- Upper shell of a small classroom robot; 2,000 a year. Datum: floor amid the wheels, z up, nose toward -y.
- Chassis: rim at z 31.7, ends of radius 43.9 about y -50 and 37.4 about y 55.5, joined smoothly by flanks that bow outward at radius 609.9. Four towers with 3.4 mm holes, seats at z 64.5 in 6.1 mm cups, at (±21, -77) and (±16, 78.5).
- Over the wheels the rim arches: radius 33.6 about y -48.5, z 34, and 32.2 about y 47, z 34. The inner legs lean 13°; the outer legs meet the rim at y -77.5, leaning 10°, and at y 68, leaning 18°. Corners are rounded 14 mm atop the outer legs and 10 mm at the rim.
- Main board, top z 70: holes at (±11, -11), (±14, 54); upright USB-C sockets at (0, 0), long in y, and (0, 56), long in x; switch at (0, 43.5), body 12.7x6.9x8 mm, lever 3x4, travel 4 along y.
- Display about (0, -50): 57 mm cap; board top z 71, holes on radius 33 at 25°, 155°, 270°.
- Range boards at nose, tail and flanks (y 0), backs 6.4 mm inside the rim: tops z 43, view 9 x 3.2 mm at z 32.1.
- Accessories, 0.3 kg: M3 screws on a 48 mm square about the origin; oval feet with domed undersides, 26x16x2 mm, long in y, at x ±23.
- Falls from 0.7 m; 200 N lean.

Everything on this shell faces up or down, so it can be moulded in ABS without slides. The sides lean in by 3°, which serves as draft, and a chamfer leads to the flat deck at z 79.5. Walls are 2 mm. The melt enters through the lens hole and spreads outward, so weld lines form mainly behind the small openings in the deck; the gate is then milled away.

Posts hang from the deck to the main board, the display's board and the towers, with cored holes for thread-forming screws. Accessories are changed often, so their M3 threads are brass inserts in blind holes 4 mm across and 5 mm deep. Two dishes, 2 mm deep, take the accessory's feet.

The switch slot is 9 mm long: 4 mm of lever, 4 mm of travel and 0.5 mm at each end. Thin ribs end 0.3 mm above the range boards and keep them from rising. The sensor windows are notches in the hem, open downward, so they need no slide either.

The part in build123d (millimetres):

```python
"""Cover."""

from functools import cache
from math import cos, hypot, radians, sin, sqrt, tan
from build123d import *

WALL, RIB, DRAFT = 2, 1.2, 1
NOSE_Y, NOSE_R = -50, 34  # round ends of the deck
TAIL_Y, TAIL_R = 55.5, 27.5
FLANK_R = 600  # touches both round ends
DECK_Z, SHOULDER_Z, HEM_Z, EDGE_Z = 79.5, 72, 31.7, 23.5
SHOULDER = 7.8  # width of the chamfer round the deck
COVER_LEAN = 3
CREASE_R = 1.5
SEAM = 0.2  # gap between cover and chassis
ARCHES = {-1: (48.5, 33.6, 77.5, 10), 1: (47, 32.2, 68, 18)}
ARCH_Z, ARCH_INNER_LEAN, ARCH_KNEE_R, ARCH_FLARE_R = 34, 13, 14, 10
CEILING_Z = DECK_Z - WALL
INSERT_PITCH, INSERT_D, INSERT_L = 48, 4, 4
PORT_L, PORT_W, CHARGE_PORT_Y = 9.6, 3.8, 56
SWITCH_Y, SWITCH_SLOT_L, SWITCH_SLOT_W = 43.5, 9, 4
DISH_X, DISH_L, DISH_W, DISH_DEPTH, DIMPLE_D = 23, 26, 16, 2, 3
COLLAR_R, COLLAR_H = 30.5, 1
WINDOW_L, WINDOW_H, WINDOW_Z = 9, 3.2, 32.1  # the range sensors look through the seam
LENS_R = 28.5
LENS_HOLE = 2 * LENS_R + 0.3
LIGHT_BOARD_TOP = 71
LIGHT_SCREW_R = 33
LIGHT_SCREW_ANGLES = (25, 155, 270)
SMALL_PILOT = 1.75
SMALL_BOSS_D = 4.4
SMALL_DEPTH = 7
LARGE_PILOT = 2.3
LARGE_BOSS_D = 5.8
LARGE_DEPTH = 12
TOWERS = [(x * side, y) for x, y in ((21, -77), (16, 78.5)) for side in (-1, 1)]
TOWER_Z = 64.5
MAIN_BOARD_TOP = 70
MAIN_SCREWS = [(x * side, y) for x, y in ((11, -11), (14, 54)) for side in (-1, 1)]
SWITCH_L = 12.7
SWITCH_W = 6.9
SWITCH_H = 8
SWITCH_PLAY = 0.3
RANGE_H = 16
RANGE_FOOT_Z = 27
RANGE_SETBACK = 6.4
RANGE_PLAY = 0.3
ON_BASE = (Align.CENTER, Align.CENTER, Align.MIN)
HANGING = (Align.CENTER, Align.CENTER, Align.MAX)


def slope(degrees):
    return tan(radians(degrees))


def polar(radius, degrees):
    return radius * cos(radians(degrees)), radius * sin(radians(degrees))


HEM = SHOULDER + (SHOULDER_Z - HEM_Z) * slope(COVER_LEAN)  # how far the hem stands out from the deck's edge
FLANK_Y = (NOSE_Y + TAIL_Y) / 2 + ((FLANK_R - NOSE_R) ** 2 - (FLANK_R - TAIL_R) ** 2) / (2 * (TAIL_Y - NOSE_Y))  # centre of the flank's arc
FLANK_X = -sqrt((FLANK_R - NOSE_R) ** 2 - (FLANK_Y - NOSE_Y) ** 2)


def flank_x(y, out):
    """Half the body's width at y, `out` beyond the deck's edge."""
    return FLANK_X + sqrt((FLANK_R + out) ** 2 - (y - FLANK_Y) ** 2)


STATIONS = {"nose": Location((0, NOSE_Y - NOSE_R - HEM, 0), (0, 0, 180)), "tail": Location((0, TAIL_Y + TAIL_R + HEM, 0)),
            "right": Location((-flank_x(0, HEM), 0, 0), (0, 0, 90)), "left": Location((flank_x(0, HEM), 0, 0), (0, 0, -90))}
PORTS = [Location((0, CHARGE_PORT_Y, 0)), Location((0, 0, 0), (0, 0, 90))]  # charging, accessories
SWITCH_PLACE = Location((0, SWITCH_Y, MAIN_BOARD_TOP), (0, 0, 90))
INSERTS = [(i * INSERT_PITCH / 2, j * INSERT_PITCH / 2) for j in (-1, 1) for i in (-1, 1)]
DISHES = [(-DISH_X, 0), (DISH_X, 0)]
LIGHT_SCREWS = [polar(LIGHT_SCREW_R, a) for a in LIGHT_SCREW_ANGLES]


def plan(z, out):
    """The egg-shaped outline at height z, `out` beyond the deck's edge."""
    def touch(centre_y, radius):
        y = centre_y + (centre_y - FLANK_Y) * (radius + out) / (FLANK_R - radius)
        return flank_x(y, out), y

    (x0, y0), (x1, y1) = touch(NOSE_Y, NOSE_R), touch(TAIL_Y, TAIL_R)
    with BuildSketch(Plane.XY.offset(z)) as outline:
        with BuildLine():
            ThreePointArc((-x0, y0), (0, NOSE_Y - NOSE_R - out), (x0, y0))
            ThreePointArc((x0, y0), (flank_x(0, out), 0), (x1, y1))
            ThreePointArc((x1, y1), (0, TAIL_Y + TAIL_R + out), (-x1, y1))
            ThreePointArc((-x1, y1), (-flank_x(0, out), 0), (-x0, y0))
        make_face()
    return outline.sketch


def hull(*levels):
    """A solid through outlines (z, out)."""
    with BuildPart() as solid:
        loft([plan(*level) for level in levels], ruled=True)
    return solid.part


def post(d, z0, z1, draft=DRAFT):
    """A round post or hole that is d across at z0 and widens toward z1."""
    r0, r1 = d / 2, d / 2 + abs(z1 - z0) * slope(draft)
    with BuildPart() as solid:
        with Locations((0, 0, min(z0, z1))):
            Cone(*((r0, r1) if z1 > z0 else (r1, r0)), abs(z1 - z0), align=ON_BASE)
    return solid.part


def pilot(d, mouth, bottom):
    """A cored hole for a thread-forming screw, d across at half its depth."""
    return post(d - abs(mouth - bottom) * slope(DRAFT * 0.6), bottom, mouth, DRAFT * 0.6)


def slab(width, length, z0, z1, draft=DRAFT * 0.6):
    """A rib or groove that is width x length at z0 and widens toward z1."""
    more = 2 * abs(z1 - z0) * slope(draft)
    with BuildPart() as solid:
        with BuildSketch(Plane.XY.offset(z0)):
            Rectangle(width, length)
        with BuildSketch(Plane.XY.offset(z1)):
            Rectangle(width + more, length + more)
        loft(ruled=True)
    return solid.part


@cache
def skin(inset=0):
    """The cover's outside, carried on below the hem; with an inset, the room under it."""
    run = SHOULDER / (DECK_Z - SHOULDER_Z)
    side = lambda z: SHOULDER + (SHOULDER_Z - z) * slope(COVER_LEAN) - inset
    bevel = lambda z: (DECK_Z - z) * run - inset * hypot(1, run)
    shoulder_z = SHOULDER_Z - (side(SHOULDER_Z) - bevel(SHOULDER_Z)) / (run - slope(COVER_LEAN))
    with BuildPart() as solid:
        add(hull((EDGE_Z, side(EDGE_Z)), (shoulder_z, side(shoulder_z)), (DECK_Z - inset, bevel(DECK_Z - inset))))
        fillet(solid.edges().filter_by(GeomType.CIRCLE).filter_by_position(Axis.Z, HEM_Z, DECK_Z + 1), CREASE_R)
    return solid.part


def arch(end, grow):
    """Side view (y, z) of the arch over the front (-1) or rear (1) wheels, open toward the floor."""
    centre, radius, foot, lean = ARCHES[end]
    y, r = end * centre, radius + grow
    across, rise = polar(r, ARCH_INNER_LEAN)
    spread = across + (ARCH_Z + rise) * slope(ARCH_INNER_LEAN)
    leg = lambda z: end * (foot + grow / cos(radians(lean)) - (z - HEM_Z) * slope(lean))
    with BuildSketch() as outline:
        with BuildLine():
            ThreePointArc((y - across, ARCH_Z + rise), (y, ARCH_Z + r), (y + across, ARCH_Z + rise))
            Polyline((y + across, ARCH_Z + rise), (y + spread, 0), (y - spread, 0), (y - across, ARCH_Z + rise))
        make_face()
        with BuildLine():  # the straight leg toward nose or tail
            Polyline((leg(-1), -1), (leg(DECK_Z), DECK_Z), (0, DECK_Z), (0, -1), close=True)
        make_face(mode=Mode.INTERSECT)
        fillet(outline.vertices().sort_by(Axis.Y)[-1], ARCH_KNEE_R + grow)
    return outline.sketch


@cache
def below_seam(grow=0):
    """All that lies under the cover's lower edge, across the whole width."""
    reach = 150
    with BuildPart() as solid:
        with BuildSketch(Plane.YZ) as view:
            Rectangle(2 * reach, HEM_Z + grow, align=(Align.CENTER, Align.MIN))
            add([arch(-1, grow), arch(1, grow)])
            fillet(view.vertices().filter_by(lambda v: abs(v.Y - HEM_Z - grow) < 0.01 and abs(v.X) < reach - 1), ARCH_FLARE_R - grow)
        extrude(amount=reach, both=True)
    return solid.part


@cache
def windows():
    """The four slots in the seam through which the range sensors look."""
    with BuildPart() as solid:
        with BuildSketch(*[Plane(place * Pos(0, 1, WINDOW_Z) * Rot(90, 0, 0)) for place in STATIONS.values()]):
            RectangleRounded(WINDOW_L, WINDOW_H, 1)
        extrude(amount=WALL + 2.5)
    return solid.part


def dish(grow):
    """An oval hollow in the deck that seats an accessory."""
    cross_r, long_r = (((size / 2) ** 2 + DISH_DEPTH**2) / (2 * DISH_DEPTH) for size in (DISH_W, DISH_L))
    axis_z = DECK_Z - DISH_DEPTH + cross_r
    with BuildPart() as solid:
        with BuildSketch(Plane.XY.offset(axis_z)):
            with Locations((cross_r - long_r, 0)):
                Circle(long_r + grow)
            Rectangle(long_r, 1.6 * DISH_L, align=(Align.MIN, Align.CENTER), mode=Mode.INTERSECT)
        revolve(axis=Axis((0, 0, axis_z), (0, 1, 0)), revolution_arc=180)
        split(bisect_by=Plane.XY.offset(DECK_Z + 0.8 - grow), keep=Keep.BOTTOM)
    return solid.part


@cache
def make_cover():
    with BuildPart() as fittings:
        with Locations(*[place * Pos(0, -RANGE_SETBACK + 2, 0) for place in STATIONS.values()]):  # ribs keep the range boards down
            add(slab(RIB - 0.3, 5, RANGE_FOOT_Z + RANGE_H + RANGE_PLAY, DECK_Z))
        with Locations(*TOWERS):
            add(post(LARGE_BOSS_D, TOWER_Z, DECK_Z))
        with Locations(*MAIN_SCREWS):
            add(post(SMALL_BOSS_D, MAIN_BOARD_TOP, DECK_Z))
        with Locations(*[(x, NOSE_Y + y) for x, y in LIGHT_SCREWS]):
            add(post(SMALL_BOSS_D, LIGHT_BOARD_TOP, DECK_Z))
        with Locations(*INSERTS):
            add(post(INSERT_D + 3.6, DECK_Z - INSERT_L - 2.4, DECK_Z))
        with Locations(*DISHES):
            add(dish(WALL))
    with BuildPart() as room:
        add(skin(WALL))
        add(fittings.part, mode=Mode.SUBTRACT)
    with BuildPart() as openings:
        with Locations((0, NOSE_Y)):
            add(post(LENS_HOLE, DECK_Z + COLLAR_H, CEILING_Z - 0.1))
        with Locations(*DISHES):
            add(dish(0))
            add(post(DIMPLE_D, DECK_Z - DISH_DEPTH - 0.7, DECK_Z))
        with BuildSketch(Plane.XY.offset(DECK_Z)):
            with Locations(*PORTS):
                SlotOverall(PORT_L, PORT_W)
            with Locations((0, SWITCH_Y)):
                RectangleRounded(SWITCH_SLOT_W, SWITCH_SLOT_L, 0.8)
        extrude(amount=-WALL)
        with Locations(SWITCH_PLACE):  # a pocket under the deck steadies the switch's frame
            add(slab(SWITCH_L + 2 * SWITCH_PLAY, SWITCH_W + 2 * SWITCH_PLAY, SWITCH_H + SWITCH_PLAY, SWITCH_H - 1, 3))
        with Locations(*[(x, y, DECK_Z) for x, y in INSERTS]):
            Cylinder(INSERT_D / 2, INSERT_L + 1, align=HANGING)
        with Locations(*TOWERS):
            add(pilot(LARGE_PILOT, TOWER_Z, TOWER_Z + LARGE_DEPTH))
        with Locations(*MAIN_SCREWS):
            add(pilot(SMALL_PILOT, MAIN_BOARD_TOP, CEILING_Z))
        with Locations(*[(x, NOSE_Y + y) for x, y in LIGHT_SCREWS]):
            add(pilot(SMALL_PILOT, LIGHT_BOARD_TOP, LIGHT_BOARD_TOP + SMALL_DEPTH))
        add(windows())
    with BuildPart() as cover:
        add(skin())
        with Locations((0, NOSE_Y, DECK_Z)):  # collar round the lens
            Cone(COLLAR_R, COLLAR_R - COLLAR_H, COLLAR_H, align=ON_BASE)
        add(below_seam(SEAM), mode=Mode.SUBTRACT)
        add(room.part, mode=Mode.SUBTRACT)
        add(openings.part, mode=Mode.SUBTRACT)
    return cover.part


result = make_cover()
```
